Design the outer half of a left spring foot's sole; behind the arch it is the heel spring. Datum: floor under the ankle, x to the heel, z up, in mm. The keel's underside runs above it through (x, z) = (-168, 9.6), (-113, 6.5), (-72, 11.8), then rises at 11.3°. Soft urethane, 2.5 or more, bonds the two back to x = -17. A cap covers the toe forward of x = -120. There the plate's underside starts 4.3 below the urethane's middle and closes on it by 1.5°; its outline has corners 10.5 off centre at x = -168 and 32 at x = -141, rounded 12 and 55. Stay 1 off the centre plane, 3 in the cap: the inner half flexes alone. The foot shell allows 37 sideways and 60 behind the ankle. Proof load: 2,065 N upward at x = 29, normally halved, at worst all on this plate. Wet; 150 yearly.

The plate is a leaf spring that may have to carry the whole heel load, so strength per thickness decides. I take 7075-T6, milled from block and painted against the wet.

The top follows the keel at the urethane's 2.5 mm. Near the bond's end it turns down over a 65 mm radius, and the urethane thickens there. The leaf is about 8.4 mm thick at that crest, 58 mm in front of the load. Half the proof load gives 1,032 x 58 / 307 mm³ = 195 MPa; all of it on this plate gives 390 MPa, against 503 yield. Toward the heel the moment falls away, so the leaf tapers to 2.8 mm at the end, which saves mass and lets it flex along its length.

At the heel it is 25 mm wide, from 1 to 26 mm off centre, with a rounded outer corner. It has no holes, so nothing notches it where it bends.

The part in CadQuery (millimetres):

```python
"""Outer sole plate. Half of the sole and heel spring."""

import math
import cadquery as cq

TOE_X, HEEL_X, SEAM_X, SEAM_Z = -168, 52, -120, 5.4
TOE_RISE, TOE_TAPER, TOE_T = 3.5, 1.5, 4.3
BALL_X, BALL_R = -113, 50
ARCH_X, ARCH_Z, ARCH_R, ARCH_SLOPE = -72, 10.4, 200, 11.3
BOND_T = 2.5
CREST_X, CREST_R, HEEL_LOW_X = -29, 65, 29
HEEL_TOP = [(HEEL_LOW_X, 4, 70), (HEEL_X, 3.5, 0)]
SOLE_UNDER = [(-70, 5.4, ARCH_R), (-27, 8.1, 75), (HEEL_LOW_X, -0.25, 75), (HEEL_X, 0.7, 0)]
FOOT_W = 64
HEEL_W = 52
TOE_PLAN = [(TOE_X, 10.5, 12), (-141, FOOT_W / 2, 55)]
MIDFOOT = (-80, FOOT_W / 2, 300)
SOLE_PLAN = [MIDFOOT, (-17, HEEL_W / 2, 100), (HEEL_X, HEEL_W / 2, 12)]
SPLIT_W, TOE_GAP, TOE_GAP_X = 2, 6, -104  # the split parts sole and bond from end to end
THROUGH = 200


def tan(degrees):
    return math.tan(math.radians(degrees))


def outline(plane, corners):
    """A closed outline through corners (x, y) or (x, y, radius)."""
    points = [cq.Vector(c[0], c[1]) for c in corners]
    sketch = cq.Workplane(plane)
    for i, (point, corner) in enumerate(zip(points, corners)):
        radius = corner[2] if len(corner) > 2 else 0
        back = (points[i - 1] - point).normalized()
        ahead = (points[(i + 1) % len(points)] - point).normalized()
        half = back.getAngle(ahead) / 2
        reach = radius / math.tan(half)
        start = point + back * reach
        sketch = sketch.lineTo(start.x, start.y) if i else sketch.moveTo(start.x, start.y)
        if radius:
            middle = point + (back + ahead).normalized() * (radius / math.sin(half) - radius)
            end = point + ahead * reach
            sketch = sketch.threePointArc((middle.x, middle.y), (end.x, end.y))
    return sketch.close()


def both_sides(half):
    """A whole outline from the corners of one side."""
    return [*half, *[(x, -y, *rest) for x, y, *rest in reversed(half) if y]]


def toe_z(x, face):
    """Height of the toe's top (1), bond line (0) or underside (-1)."""
    along, out = math.radians(TOE_RISE), face * TOE_T
    return SEAM_Z + out * math.cos(along) + (SEAM_X + out * math.sin(along) - x) * tan(TOE_RISE - face * TOE_TAPER)


def toe_line(face):
    return [(TOE_X, toe_z(TOE_X, face), 0), (BALL_X, toe_z(BALL_X, face), BALL_R)]


def arch_z(x, face=1):
    """Height of the bond's top (1), middle (0) or underside (-1) behind the arch; the keel's underside runs on from its top."""
    return ARCH_Z + (x - ARCH_X) * tan(ARCH_SLOPE) + face * BOND_T / 2 / math.cos(math.radians(ARCH_SLOPE))


def bond_slopes():
    """Rise in degrees of the toe, the ball and the arch."""
    return -TOE_RISE, math.degrees(math.atan2(ARCH_Z - toe_z(BALL_X, 0), ARCH_X - BALL_X)), ARCH_SLOPE


def bond_line(face):
    """Corners of the bond's top (1) or underside (-1), from the toe to the arch."""
    out, slopes = face * BOND_T / 2, [math.radians(slope) for slope in bond_slopes()]
    corners = [(TOE_X, toe_z(TOE_X, 0) + out / math.cos(slopes[0]), 0)]
    for (x, z, radius), before, after in zip((toe_line(0)[1], (ARCH_X, ARCH_Z, ARCH_R)), slopes, slopes[1:]):
        mean, reach = (before + after) / 2, out / math.cos((after - before) / 2)
        corners.append((x - reach * math.sin(mean), z + reach * math.cos(mean), radius - out))
    return corners


def sole_profile():
    return [*toe_line(-1), *SOLE_UNDER, *reversed(HEEL_TOP), (CREST_X, arch_z(CREST_X, -1), CREST_R), *reversed(bond_line(-1))]


def toe_gap():
    """The split opens between the toes, to let the caps in."""
    return both_sides([(TOE_X - 5, TOE_GAP / 2), (SEAM_X + 1, TOE_GAP / 2), (TOE_GAP_X, SPLIT_W / 2)])


def sole_plan():
    """Both sole plates from above, without their split, as a tall block."""
    block = outline("XY", both_sides([*TOE_PLAN, *SOLE_PLAN])).extrude(THROUGH, both=True)
    return block.cut(outline("XY", toe_gap()).extrude(THROUGH, both=True))


def plate_plan(side):
    """The inner (1) or outer (-1) sole plate from above, as a tall block."""
    half = cq.Workplane("XY").box(2 * THROUGH, FOOT_W, 2 * THROUGH)
    return sole_plan().intersect(half.translate((0, side * (SPLIT_W + FOOT_W) / 2, 0)))


plate = (
    outline("XZ", sole_profile())
    .extrude(FOOT_W, both=True)
    .intersect(plate_plan(-1))
)

result = plate
```
